Three motor leads leave the sawn inner end of a drone's arm and run on to the speed controller. Vibration would soon cut their insulation on the edge, and a tug would reach the solder joints. Something has to close the tube's end and hold them.

- Tube: square, 19 mm inside.
- Leads: silicone insulated, 3.5 mm in diameter, in a row along the tube's height at 3.6 mm pitch. The row is centred in height and lies 6.3 mm to one side of the tube's middle.
- On two arms the row lies on the left, on two on the right.
- It is fitted by hand, without tools or adhesive, and can be pulled out for repair.
- Dust, damp and warm leads; 2,000 a year.

A soft plug pressed into the tube does both jobs, and cut from 3 mm EPDM sheet it needs no mould. A laser makes outline and slot in one pass.

The square is 19.8 mm against 19 mm inside the tube, so each edge is squeezed by 0.4 mm. That holds it by friction, and a thumb can still push it in. Its corners have a 1 mm radius.

One slot takes all three leads. It is 3.5 mm wide, the leads' own diameter, and 10.7 mm long, which is two pitches plus one lead. The squeezed rubber closes on the insulation and takes a tug before the solder does. The slot's centre is 6.3 mm off the middle, which leaves 1.85 mm of rubber between slot and edge.

The piece is flat and alike on both faces, so turning it over suits the arms whose leads lie on the other side.

CAD program (CadQuery, mm):

```python
"""Lead grommet. Plugs the tube's root: it keeps the three leads off the edge and takes their pull. It is drawn lying flat: x runs along the tube's height, y across the tube."""

import cadquery as cq

TUBE = 22
TUBE_WALL = 1.5
LEAD_D, LEAD_PITCH, LEAD_N = 3.5, 3.6, -6.3  # 14 AWG silicone motor leads, one above the other along the tube's wall
GROMMET_T, GROMMET_PRESS = 3, 0.8

side = TUBE - 2 * TUBE_WALL + GROMMET_PRESS
grommet = (
    cq.Workplane("XY")
    .box(side, side, GROMMET_T, centered=(True, True, False))
    .edges("|Z")
    .fillet(1)
    .faces(">Z")
    .workplane(origin=(0, LEAD_N, 0))
    .slot2D(2 * LEAD_PITCH + LEAD_D, LEAD_D)
    .cutThruAll()
)

result = grommet
```
